A micro servo needs a floor that closes over its circuit board and lets the lead out. Datum: middle of the underside, z up.
- The case above meets it at z 4.9, outline 12 x 23 mm. Its lip hangs 0.7 down, 0.4 thick, 0.5 inside the outline, and stops 3.1 short of the corners.
- Four 1 mm screws enter from below at (±4.8, ±10.3). Their heads, 1.9 across and 0.8 high, must not stand out.
- Board: 9.6 x 18.6, corners cut by 1.7, underside at z 1.6. Solder tails reach z 1.2.
- The motor's rear bearing, 3.4 across, ends at z 1.7 at y 5.9. It needs backing against a push on the shaft, without contact otherwise.
- The lead is three 1.1 mm cores side by side, leaving through the -y wall. A tongue of the case above, 3.8 wide at the seam and narrowing 2.5 degrees a side, comes down on it to z 1.75.

Floor and walls are 0.9 mm thick, which leaves 0.3 mm under the solder tails. The rebate for the lip leaves a skin of only 0.45 mm outside it, so the material is PA6-GF30, injection moulded.

The screw heads lie in recesses 0.9 mm deep, cut open to the corners. Domes inside keep 0.9 mm of plastic over each recess, where the head bears.

The lead's notch starts at the rim and runs down to the inside floor, 3.9 mm wide at the top. Because it is open upward, the mould's core can reach out through it and no slide is needed. Its sides lean 2.5 degrees, so the tongue finds its way in and the core shuts off cleanly. The lead lies on the notch's floor, where the tongue leaves 0.85 mm for it.

A 2.4 mm pad rises to z 1.6, 0.1 mm short of the motor's bearing.

CAD program (FreeCAD, mm):

```python
"""Bottom cover. Origin: the middle of the underside."""

import math
import FreeCAD as App
import Part
from FreeCAD import Vector

CASE_W = 12
CASE_L = 23
COVER_H, MIDDLE_H = 4.9, 10.3
SEAM_Z = COVER_H + MIDDLE_H
DECK_SINK = 0.6
DECK_Z = SEAM_Z - DECK_SINK
CORNER_R = 0.6
BASE_EDGE_R = 0.7
SEAM_BREAK = 0.1
WALL = 0.9
DRAFT, INSIDE_R, BOSS_BLEND_R = 0.5, 0.25, 0.5
LIP_H = 0.7
STEP_T = 0.45
LIP_END, REBATE_PLAY = 3.1, 0.1  # the lips stop short of the corners
SCREW_X, SCREW_Y = 4.8, 10.3
SCREW_CLEAR_D = 1.15
SCREW_BOSS_R = 1.25
RECESS_R, RECESS_H = 1.1, 0.9
MOTOR_CENTRES = 5.6
CENTRES = 5.8
OUTPUT_Y = -5.5
IDLER_Y = OUTPUT_Y + CENTRES
MOTOR_Y = IDLER_Y + MOTOR_CENTRES
MOTOR_L = 11.5
MOTOR_TAIL_H = 0.5
MOTOR_FACE_Z = DECK_Z - WALL
BACKING_D, BACKING_GAP = 2.4, 0.1  # a pad of the cover backs the motor's rear bearing
NOTCH_W = 3.9
NOTCH_DRAFT = 2.5
SCREWS = [(sx * SCREW_X, sy * SCREW_Y) for sy in (-1, 1) for sx in (-1, 1)]
QUADRANTS = [(1, 1), (-1, 1), (-1, -1), (1, -1)]


def arc(centre, start, end):
    """The shorter arc about centre from start to end."""
    middle = (start + end) * 0.5 - centre
    middle.normalize()
    return Part.Arc(start, centre + middle * (start - centre).Length, end)


def closed_outline(arcs):
    """A closed wire of the arcs in turn, with straight lines across the gaps."""
    edges = []
    for this, following in zip(arcs, arcs[1:] + arcs[:1]):
        edges.append(this.toShape())
        if (following.StartPoint - this.EndPoint).Length > 1e-6:
            edges.append(Part.LineSegment(this.EndPoint, following.StartPoint).toShape())
    return Part.Wire(edges)


def rounded_rectangle(width, length, radius, z):
    arcs = []
    for sx, sy in QUADRANTS:
        centre = Vector(sx * (width / 2 - radius), sy * (length / 2 - radius), z)
        ends = [centre + Vector(sx * radius, 0, 0), centre + Vector(0, sy * radius, 0)]
        if sx * sy < 0:
            ends.reverse()
        arcs.append(arc(centre, *ends))
    return closed_outline(arcs)


def case_outline(z, inset=0.0):
    return rounded_rectangle(CASE_W - 2 * inset, CASE_L - 2 * inset, max(CORNER_R - inset, 0.1), z)


def room_outline(z, inset=0.0):
    reach = SCREW_BOSS_R + BOSS_BLEND_R
    blend_r = BOSS_BLEND_R - inset
    boss = Vector(SCREW_X, SCREW_Y, 0)
    # centres of the blends to the side wall and to the end wall
    side_x = CASE_W / 2 - WALL - BOSS_BLEND_R
    side = Vector(side_x, SCREW_Y - math.sqrt(reach**2 - (side_x - SCREW_X) ** 2), 0)
    end_y = CASE_L / 2 - WALL - BOSS_BLEND_R
    end = Vector(SCREW_X - math.sqrt(reach**2 - (end_y - SCREW_Y) ** 2), end_y, 0)

    p1 = side + Vector(blend_r, 0, 0)
    p2 = side + (boss - side) * (blend_r / reach)
    p3 = end + (boss - end) * (blend_r / reach)
    p4 = end + Vector(0, blend_r, 0)
    arcs = []
    for sx, sy in QUADRANTS:
        corner = [(side, p1, p2), (boss, p2, p3), (end, p3, p4)]
        if sx * sy < 0:
            corner = [(c, b, a) for c, a, b in reversed(corner)]
        for points in corner:
            arcs.append(arc(*[Vector(sx * p.x, sy * p.y, z) for p in points]))
    return closed_outline(arcs)


def edges_at(shape, z):
    return [e for e in shape.Edges if all(abs(v.Z - z) < 1e-4 for v in e.Vertexes) and abs(e.CenterOfMass.z - z) < 1e-4]


def room(rim, depth):
    """The inside of a case part from its rim, upward or downward, with a screw boss blended into each corner."""
    inset = abs(depth) * math.tan(math.radians(DRAFT))
    hollow = Part.makeLoft([room_outline(rim), room_outline(rim + depth, inset)], True, True)
    return hollow.makeFillet(INSIDE_R, edges_at(hollow, rim + depth))


def centred_box(width, length, height, x=0, y=0):
    return Part.makeBox(width, length, height, Vector(x - width / 2, y - length / 2, 0))


def lip(inset, thickness, height, end=LIP_END):
    """Four straight lengths of lip on z = 0, their outer faces inset from the case's outline."""
    lengths = centred_box(CASE_W - 2 * inset, CASE_L - 2 * inset, height)
    inside = centred_box(CASE_W - 2 * (inset + thickness), CASE_L - 2 * (inset + thickness), height)
    corners = [centred_box(2 * end, 2 * end, height, sx * CASE_W / 2, sy * CASE_L / 2) for sx, sy in QUADRANTS]
    return lengths.cut([inside] + corners)


def rebate():
    """The room for the middle case's lip, on z = 0."""
    return lip(STEP_T, WALL, LIP_H + REBATE_PLAY, LIP_END - REBATE_PLAY)


def notch_outline(top, depth, y):
    """The lead's notch as seen on the end wall, narrowing downward from the seam at height top."""
    half, narrowing = NOTCH_W / 2, depth * math.tan(math.radians(NOTCH_DRAFT))
    return Part.makePolygon([
        Vector(-half, y, top),
        Vector(-half + narrowing, y, top - depth),
        Vector(half - narrowing, y, top - depth),
        Vector(half, y, top),
        Vector(-half, y, top),
    ])


base_inset = COVER_H * math.tan(math.radians(DRAFT))
cover = Part.makeLoft([case_outline(COVER_H), case_outline(0, base_inset)], True, True)
cover = cover.makeChamfer(SEAM_BREAK, edges_at(cover, COVER_H))

# the room, with four corner domes that roof the screw recesses, and the pad behind the motor
cover = cover.cut(room(COVER_H, WALL - COVER_H))
dome_limit = Part.Face(case_outline(0, WALL / 2)).extrude(Vector(0, 0, COVER_H))
additions = []
for x, y in SCREWS:
    dome = Part.makeCylinder(RECESS_R + WALL, RECESS_H + WALL / 2, Vector(x, y, WALL / 2))
    dome = dome.makeFillet(WALL - SEAM_BREAK, edges_at(dome, RECESS_H + WALL))
    additions.append(dome.common(dome_limit))
pad_h = MOTOR_FACE_Z - MOTOR_L - MOTOR_TAIL_H - BACKING_GAP - WALL
additions.append(Part.makeCylinder(BACKING_D / 2, pad_h, Vector(0, MOTOR_Y, WALL)))
cover = cover.fuse(additions).removeSplitter()

# open corner recesses for the screw heads
recess = Part.Face(rounded_rectangle(4 * RECESS_R, 4 * RECESS_R, RECESS_R, 0)).extrude(Vector(0, 0, RECESS_H))
recesses = [
    recess.translated(Vector(sx * (SCREW_X + RECESS_R), sy * (SCREW_Y + RECESS_R), 0)) for sx, sy in QUADRANTS
]
cover = cover.cut(recesses).removeSplitter()
base_edges = sorted(edges_at(cover, 0), key=lambda e: e.Length)[-4:]
cover = cover.makeFillet(BASE_EDGE_R, base_edges)
cover = cover.cut([Part.makeCylinder(SCREW_CLEAR_D / 2, COVER_H, Vector(x, y, 0)) for x, y in SCREWS])

# rebate for the middle case's lip, and the lead's notch
cover = cover.cut(rebate().translated(Vector(0, 0, COVER_H - LIP_H - REBATE_PLAY)))
notch = Part.Face(notch_outline(COVER_H, COVER_H - WALL, -(CASE_L / 2 - WALL) - 2 * WALL))
cover = cover.cut(notch.extrude(Vector(0, 4 * WALL, 0))).removeSplitter()

result = cover
Part.show(result)
```
